- A seal for the stem of a hand-operated water valve.
- The stem is 11 mm across where it seals. It turns three times and slides 3.75 mm between open and shut.
- The seal's room is a brass box 15.2 mm across and 2.8 mm deep, with a chamfer 0.3 mm deep that opens its mouth to 15.5 mm. A flat nut closes the top, metal to metal, and isn't for adjusting.
- A loose plastic washer with an 11.3 mm bore forms the floor.
- Water at up to 20 bar arrives from below. It is cold and chlorinated.
- Years may pass without movement.

As the nut can't be tightened further, the squeeze has to come from the ring's own size. The ring is compression moulded in EPDM, with a 10.6 mm bore and a 15.6 mm rim: 2.5 mm of rubber in a gap of 2.1 mm, or 16%.

Rubber doesn't shrink in volume, so a full square section would have nowhere to go. Below the 1.4 mm thick rim the ring steps in to 13 mm, then tapers to 12.2 mm. It fills only 83% of the box.

The step stands on the floor washer. At 3.0 mm high in a 2.8 mm box, the ring is held lightly between floor and nut. Water from below presses it against the nut, and so harder on stem and wall. A 0.3 mm chamfer on the rim's lower edge leads it into the box.

The model, in OpenSCAD:

```openscad
// Packing, drawn upside down: z = 0 is the face under the nut, and z runs down
// to the step's end, which stands on the floor washer. It is squeezed between
// the box's wall and the stem.

$fn = 96;

packing_squeeze = 0.2;
box_d = 15.2;
box_h = 2.8;
box_chamfer = 0.3;
land_d = 11;
packing_t = 1.4;
step_d = 13;
step_tip_d = 12.2;

bore = land_d - 2 * packing_squeeze;
rim = box_d + 2 * packing_squeeze;
tip = box_h + packing_squeeze;

// A round piece, from the (diameter, height) points of its half section.
module round_piece(points) {
    rotate_extrude()
        polygon([for (p = points) [p[0] / 2, p[1]]]);
}

module packing() {
    round_piece([
        [bore, 0],
        [rim, 0],
        [rim, packing_t - box_chamfer],
        [rim - 2 * box_chamfer, packing_t],
        [step_d, packing_t],
        [step_tip_d, tip],
        [bore, tip],
    ]);
}

packing();
```
